This pivot pin holds together a stack of sheet parts at the side of a socket's door. The same pin is used at two places on each side of two doors.

Along the pin, in mm from the socket's centre:

- door flange, 24.5 to 25.5
- inner link, 25.6 to 26.6
- drive arm, 26.7 to 27.9
- outer link, 28.0 to 29.0
- a wall at 30.9, which the pin must not reach

Holes are 2.0, but for one in the flange. At one place the arm loads the pin with 56 N between the links, and the flange's hole is 2.25, so that the flange can rock a little. At the other the arm is cut clear, and the flange loads the pin with 32 N. The parts turn on the pin at up to 125 °C. It goes in from the inner side, and must be removable for service. 4,000 a year.

The pin can only go in from the inner side, so it has a head there, 3 mm across and 0.5 mm thick, and an E-clip outside. It is turned from 303 bar, which cuts cleanly at this size.

The shank is 1.96 mm for the 2.0 mm holes. From head to groove it measures 4.6 mm, against 4.2 mm of sheet, so the stack can't be pinched and the links stay free. The groove is 0.5 mm wide and 1.5 mm in diameter, for a DIN 6799 clip. With 0.8 mm of tip beyond, the pin ends at 30.4 mm, 0.5 mm short of the wall.

The flange is the worse load, because it hangs outside the links: 32 N at 1.1 mm from the inner link's middle is 35 N·mm, or about 48 MPa in the shank. The groove lies outside the loaded length.

The model, in OpenSCAD:

```openscad
// Door pin. z runs outward along the pin from the head's underside, which lies 24.5 mm from the socket's centre.

$fn = 96;

PLATE_X = 25.5;
SHEET_T = 1;
SIDE_PLAY = 0.1;
YOKE_T = 1.2;
INNER_LINK_X = PLATE_X + SIDE_PLAY;
YOKE_X = INNER_LINK_X + SHEET_T + SIDE_PLAY;
OUTER_LINK_X = YOKE_X + YOKE_T + SIDE_PLAY;
LINKS_END = OUTER_LINK_X + SHEET_T + SIDE_PLAY;
PIN_D = 1.96;
PIN_HEAD = 3;
PIN_HEAD_H = 0.5;
PIN_TIP = 0.8;
PIN_CHAMFER = 0.15;
GROOVE_D = 1.5;
GROOVE_W = 0.5;
DOOR_PIN_GRIP = LINKS_END - (PLATE_X - SHEET_T);

module grooved_pin(length, groove) {
    rotate_extrude()
        polygon([
            [0, -PIN_HEAD_H],
            [PIN_HEAD / 2, -PIN_HEAD_H],
            [PIN_HEAD / 2, 0],
            [PIN_D / 2, 0],
            [PIN_D / 2, groove],
            [GROOVE_D / 2, groove],
            [GROOVE_D / 2, groove + GROOVE_W],
            [PIN_D / 2, groove + GROOVE_W],
            [PIN_D / 2, length - PIN_CHAMFER],
            [PIN_D / 2 - PIN_CHAMFER, length],
            [0, length]
        ]);
}

grooved_pin(DOOR_PIN_GRIP + GROOVE_W + PIN_TIP, DOOR_PIN_GRIP);
```
